- Carries one row's seed meter, opening discs, seed valve and press wheel.
- Datum: x forward, y left from the row's middle, z up; the soil is at z 18 mm.
- Carrier plate: face at y −45, M8 bolts at (165, 250) and (215, 250). The frame adjusts 25 up and 10 down.
- Meter: face at y −40, M6 bolts at (172, 339) and (216, 339). It tilts back 20° about (64, 225), and its tilt must be readable.
- Two 190 mm discs on stubs that are welded to this part at (186, 95.5). Their inner faces are 9.95 off the middle and lean 6° to touch ahead and below. On each inner face, three M5 button heads stand 2.75 high on a 48 mm circle.
- Valve block: has a 5.2 mm slit on the middle plane; M5 screws at (69, 72) and (83, 72). Its 19 mm solenoid lies along x at z 46.
- Press arm: M10 pivot (80, 142) and stop (88, 174).
- Seed falls at x 48.
- 200 N sideways at the discs' lower edge.
- Wet, abrasive soil. 900 a year.

The meter and carrier meet this part 45 mm to one side, while the discs and valve need it in the middle. One sheet with two opposite bends joins both planes by a shelf at z 197. The gap between carrier and meter fixes the sheet at 5 mm, which also fits the valve's slit. It is laser-cut from 304, folded, then drilled in a jig.

The side push bends the sheet most at the carrier's bolts, with the frame at its lowest: 200 N × 260 mm = 52 N m. With 119 mm of width left beside the slots, that is 105 MPa.

Straight slots set the depth and curved ones the meter's tilt, which is read from teeth on the upper edge. Between the discs the blade keeps at least 4 mm clear of each, and 2 mm clear of their screw heads. A notch makes room for the solenoid. The toe below it reaches 14 mm into the soil and stops at x 60, clear of the falling seed.

The part in build123d (millimetres):

```python
"""Seeder frame."""

import math
from build123d import *

PLATE_Y = -53
PLATE_T = 8
SEEDER_T = 5
PLATE_IN = PLATE_Y + PLATE_T
SEEDER_BOLTS = [(165, 250), (215, 250)]
SEEDER_UP, SEEDER_DOWN = 25, 10  # in its slots: from 27 deep to 7 clear of the soil
PRESS_PIVOT = (80, 142)
PRESS_STOP = (88, 174)
VALVE_BOLTS = [(69, 72), (83, 72)]
METER_PIVOT, METER_SWING = (64, 225), 20  # the meter's bolts run in slots about the place where the seed hose leaves it, so that tilting it only bends the hose
METER_BOLTS = [(172, 339), (216, 339)]
Y = Vector(0, 1, 0)
UP = (Align.CENTER, Align.CENTER, Align.MIN)


def on_plane(plane, points):
    """Corners (u, v) or (u, v, radius) of a plane, as (point, radius)."""
    return [(plane.from_local_coords((p[0], p[1], 0)), p[2] if len(p) > 2 else 0) for p in points]


def at_y(y, points):
    return on_plane(Plane.XZ.offset(-y), points)


def at_z(z, points):
    return on_plane(Plane.XY.offset(z), points)


def rect(u0, v0, u1, v1, r=0):
    return [(u0, v0, r), (u1, v0, r), (u1, v1, r), (u0, v1, r)]


def polar(centre, r, angle):
    return centre[0] + r * math.cos(math.radians(angle)), centre[1] + r * math.sin(math.radians(angle))


def outline(points):
    """The flat face inside these corners, each rounded by its radius as far as its sides allow."""
    ps, n = [p for p, _ in points], len(points)
    ways = [(ps[(k + 1) % n] - ps[k]).normalized() for k in range(n)]
    turns = [math.radians(ways[k - 1].get_angle(ways[k])) for k in range(n)]
    cuts = [r * math.tan(turn / 2) for (_, r), turn in zip(points, turns)]
    room = [min(1, (ps[(k + 1) % n] - ps[k]).length / max(cuts[k] + cuts[(k + 1) % n], 1e-9)) for k in range(n)]
    cuts = [cut * min(room[k - 1], room[k]) for k, cut in enumerate(cuts)]
    edges = []
    for k in range(n):
        start, end = ps[k] + ways[k] * cuts[k], ps[(k + 1) % n] - ways[k] * cuts[(k + 1) % n]
        if cuts[k] > 1e-6:
            edges.append(Edge.make_tangent_arc(ps[k] - ways[k - 1] * cuts[k], ways[k - 1], start))
        if (end - start).length > 1e-6:
            edges.append(Edge.make_line(start, end))
    return Face(Wire(edges))


def pad(points, way, mode=Mode.ADD):
    """Extrudes an outline along a vector."""
    extrude(outline(points), amount=way.length, dir=way.normalized(), mode=mode)


def pocket(points, way):
    pad(points, way, Mode.SUBTRACT)


def pins(d, points, way, mode=Mode.ADD):
    """Round bosses from each point along a vector."""
    with Locations(*[Plane(p, z_dir=way) for p, _ in points]):
        Cylinder(d / 2, way.length, align=UP, mode=mode)


def holes(d, points, way):
    pins(d, points, way, Mode.SUBTRACT)


def slot(a, b, w):
    """Corners of a slot of width w between the centres a and b."""
    along = (Vector(b) - Vector(a)).normalized() * (w / 2)
    across = Vector(-along.Y, along.X)
    return [(p.X, p.Y, w / 2) for p in (Vector(a) - along - across, Vector(b) + along - across, Vector(b) + along + across,
                                        Vector(a) - along + across)]


def curved_slot(y, centre, r, angles, w, depth):
    """A slot about a pivot, cut along y."""
    with BuildSketch(Plane.XZ.offset(-y)) as sketch:
        SlotArc(Edge.make_three_point_arc(*[polar(centre, r, a) for a in (angles[0], sum(angles) / 2, angles[1])]), w)
    extrude(sketch.sketch, amount=depth, dir=Y, mode=Mode.SUBTRACT)


def normal_of(face):
    return sum((a.cross(b) for (a, _), (b, _) in zip(face, face[1:] + face[:1])), Vector()).normalized()


def folded(t, behind, *faces, r=None):
    """Sheet of thickness t with one surface through these flat outlines, bent on each edge that two of them share.
    behind: the side of the first outline on which the metal lies. r: the inside radius."""
    r = r or (t if t < 3 else 1.25 * t if t < 6 else 1.5 * t)
    faces = [list(face) for face in faces]
    if normal_of(faces[0]).dot(behind) < 0:
        faces[0].reverse()

    def shared(f, g):
        for k, m in ((k, m) for k in range(len(f)) for m in range(len(g))):
            if (f[k][0] - g[(m + 1) % len(g)][0]).length + (f[(k + 1) % len(f)][0] - g[m][0]).length < 1e-4:
                return k, m

    seams = []
    for j in range(1, len(faces)):
        if not any(shared(f, faces[j]) for f in faces[:j]):
            faces[j].reverse()
        seams.append(next((i, j, *shared(faces[i], faces[j])) for i in range(j) if shared(faces[i], faces[j])))
    normals, flats, solids = [normal_of(f) for f in faces], [list(f) for f in faces], []
    for i, j, k, m in seams:
        a, b = faces[i][k][0], faces[i][(k + 1) % len(faces[i])][0]
        along, angle = (b - a).normalized(), normals[i].get_angle(normals[j])
        inward = {i: normals[i].cross(along), j: along.cross(normals[j])}
        outside = inward[j].dot(normals[i]) > 0
        setback, spans = (r + t * outside) * math.tan(math.radians(angle) / 2), []
        for f, first in ((i, k), (j, m)):
            n, ends = len(faces[f]), []
            for corner, neighbour in ((first, (first - 1) % n), ((first + 1) % n, (first + 2) % n)):
                side = (faces[f][neighbour][0] - faces[f][corner][0]).normalized()
                side = side if side.dot(inward[f]) > 0.3 else inward[f]
                flats[f][corner] = (faces[f][corner][0] + side * (setback / side.dot(inward[f])), 0)
                ends.append((flats[f][corner][0] - a).dot(along))
            spans.append(sorted(ends))
        p, q = (a + inward[i] * setback + along * s for s in (max(spans[0][0], spans[1][0]), min(spans[0][1], spans[1][1])))
        section = Face(Wire.make_polygon([p, q, q + normals[i] * t, p + normals[i] * t]))
        solids.append(Solid.revolve(section, angle, Axis(p + normals[i] * (r + t if outside else -r), -along if outside else along)))
    solids += [Solid.extrude(outline(flat), normal * t) for flat, normal in zip(flats, normals)]
    add(solids[0].fuse(*solids[1:], tol=1e-4).clean())


t, x0, x1, z = SEEDER_T, 100, 236, 197
teeth = [(x - back, 392 - down) for x in range(208, 176, -8) for back, down in ((0, 0), (2, 4))]  # the meter's tilt is read from them
upper = [(x0, z), (x1, z), (x1, 322, 10), (242, 362, 12), *teeth, (176, 392), (165, 392, 20), (116, 376, 8), (116, 358, 8), (148, 332, 20),
         (148, 315, 20), (x0, 280, 20)]
lower = [(x0, z), (x1, z), (228, 98, 20), (205, 70, 20), (152, 38, 20), (134, 4, 30), (60, 4, 3), (60, 28), (112, 28, 3), (112, 60, 3), (62, 60),
         (62, 84), (100, 84, 5), (100, 108, 12), (64, 126, 14), (64, 160, 14), (78, 185, 8), (x0, 185, 3)]
with BuildPart() as part:
    folded(t, Y, at_y(PLATE_IN, upper), at_z(z, rect(x0, PLATE_IN, x1, -t / 2)), at_y(-t / 2, lower))
    for x, z in SEEDER_BOLTS:
        pocket(at_y(PLATE_IN, slot((x, z - SEEDER_UP), (x, z + SEEDER_DOWN), 8.5)), Y * t)
    for bolt in METER_BOLTS:  # the slots tilt the meter for other seeds
        reach = Vector(bolt) - Vector(METER_PIVOT)
        angle = math.degrees(math.atan2(reach.Y, reach.X))
        curved_slot(PLATE_IN, METER_PIVOT, reach.length, (angle, angle + METER_SWING), 6.6, t)
    holes(5.5, at_y(-t / 2, VALVE_BOLTS), Y * t)
    holes(10.2, at_y(-t / 2, [PRESS_PIVOT, PRESS_STOP]), Y * t)

result = part.part
```
